This bolt holds the removable head of a pneumatic ferrule crimper between two cheeks and is also the fixed pivot of its toggle. Counting from the outer face of the far cheek, it passes that cheek to 3.04 mm, a washer to 4.64, a side plate to 7.64, a hardened bush to 13.74, a second side plate to 16.74, a washer to 18.34 and the near cheek to 21.38 mm, where a low M8 locknut 8 mm high clamps the stack; cheeks, plates and bush have 8.10 mm holes, and each cheek may vary by 0.15 mm. A link on the bush pulls across the bolt with 6.8 kN at the heaviest crimp, any play here adds to the play of the jaws, the fitter removes the bolt for service with ordinary spanners, and 1,000 a year are needed.

Play is what rules out a stock bolt. Its shank is at most 8.00 mm, which leaves 0.10 mm in the 8.10 mm holes. I turn the shank to 8.07 mm and leave 0.03 mm.

The material is 42CrMo4 bar as sold, at 30 HRC, with a milled hexagon and a blackened surface. It needs no hardening, because the link turns on the bush and the bolt stands still.

The plain shank is 20 mm long, so the bush and both side plates bear on full metal. Half the link's pull crosses the shank on each side, 3,400 / 51.1 = 67 MPa in shear. A thread there would leave a root of about 6.5 mm and raise this to some 100 MPa.

The shank ends 1.38 mm inside the near cheek's outer face. With both cheeks at their thinnest, the nut's face comes to 1.08 mm from the shank. That is less than one pitch of 1.25 mm, and without a groove in which the threading tool can run out, the nut could jam on unfinished thread before it clamps the stack. So a groove 2.5 mm long and 6.3 mm in diameter runs from 20 to 22.5 mm under the head. It reaches up to 1.42 mm into the nut, which has 5.5 mm of thread below its locking ring, and leaves it 4 mm, or three full turns. At 30 mm under the head, the bolt passes right through the nut's locking ring. The head is 13 mm across flats.

The model, in CadQuery:

```python
"""Head bolt. Its plain shank carries the thrust link's bush and both side plates."""

import math

import cadquery as cq

PIN_PLAY = 0.03
THREAD_CHAMFER = 0.8
HEAD_M = 8
HEAD_BOLT_L = 30
HEAD_SHANK_L, HEAD_FLATS, HEAD_CORNERS, HEAD_HEX_L = 20, 13, 14.4, 5.3
HEAD_HOLE = 8.1
RELIEF_D, RELIEF_L = 6.3, 2.5  # the threading tool runs out here, so the nut reaches the cheek

hexagon = (
    cq.Workplane("XY")
    .polygon(6, HEAD_FLATS / math.cos(math.pi / 6))
    .extrude(HEAD_HEX_L)
)
head = (
    cq.Workplane("XY")
    .circle(HEAD_CORNERS / 2)
    .extrude(HEAD_HEX_L)
    .faces(">Z")
    .edges()
    .chamfer(THREAD_CHAMFER)
    .intersect(hexagon)
)
shank = cq.Workplane("XY").circle((HEAD_HOLE - PIN_PLAY) / 2).extrude(-HEAD_SHANK_L)
thread = (
    cq.Workplane("XY")
    .circle(HEAD_M / 2)
    .extrude(-HEAD_BOLT_L)
    .faces("<Z")
    .edges()
    .chamfer(THREAD_CHAMFER)
)

relief = (
    cq.Workplane("XY")
    .workplane(offset=-HEAD_SHANK_L)
    .circle(HEAD_HOLE / 2)
    .circle(RELIEF_D / 2)
    .extrude(-RELIEF_L)
)

result = head.union(shank).union(thread).cut(relief)
```
